A crank that rolls the patient's forearm swings on this pin. The crank is 8 mm thick with a 10 mm hole; 1 mm away from it is a fixed eye, 26 mm long, with a 10 × 19 × 5 mm ball bearing in each end and a spacer between their inner rings, all to be held by an M6 screw and washer at the far end. The pin passes no torque to the crank, but a patient leaning on the hand grip can tilt it with 17 N m. Twenty are needed a year.

With the bearing centres 21 mm apart, 17 N m puts 17 / 0.021 = 810 N on each bearing and bends the pin where it leaves the eye. At 10 mm diameter that is 17,000 / 98 = 173 MPa. Hardened 420 stainless carries it with a wide margin and gives the bearings a hard, ground seat.

The crank's end is 10.04 mm over 8 mm and is pressed in; with no torque to carry, it needs no cross pin. A collar of 12.5 mm diameter and 1 mm width sets the gap between crank and eye, and the first inner ring is drawn against it.

The bearing seat is 9.99 mm and 25.7 mm long. It stops 0.3 mm inside the eye, so the M6 screw clamps rings and spacer. Its thread is 14 mm deep and does not reach the loaded root.

CAD program (FreeCAD, mm):

```python
"""Lower root pin."""

import FreeCAD as App
import Part
from FreeCAD import Vector

PRESS = 0.04
FIXED_BAR, LOWER_CRANK = 135, 162
ROOT_T = 26
CRANK_T = 8
ROOT_L = ROOT_T  # length of the fixed eye in which the crank's root pin runs
WRIST_BEARING, COLLAR = (10, 19, 5), 12.5  # 6800


def turned(points):
    """Revolves a section of (diameter, z) about the z axis."""
    section = [Vector(d / 2, 0, z) for d, z in points]
    face = Part.Face(Part.makePolygon(section + section[:1]))
    return face.revolve(Vector(0, 0, 0), Vector(0, 0, 1), 360)


PIN_REACH = LOWER_CRANK + CRANK_T - FIXED_BAR - ROOT_T


def make_crank_pin():
    """Pressed into a crank. At the root an M6 screw draws two bearings against its collar."""
    d, reach = WRIST_BEARING[0], PIN_REACH
    collar, end = reach - CRANK_T, ROOT_L - 0.3
    pin = turned([
        (0, -reach),
        (d - 0.8, -reach),
        (d + PRESS, 0.6 - reach),
        (d + PRESS, -collar),
        (COLLAR, -collar),
        (COLLAR, 0),
        (d - 0.01, 0),
        (d - 0.01, end - 0.4),
        (d - 0.8, end),
        (0, end),
    ])
    return pin.cut(Part.makeCylinder(6 / 2, 14, Vector(0, 0, end - 14)))


result = make_crank_pin()
Part.show(result)
```
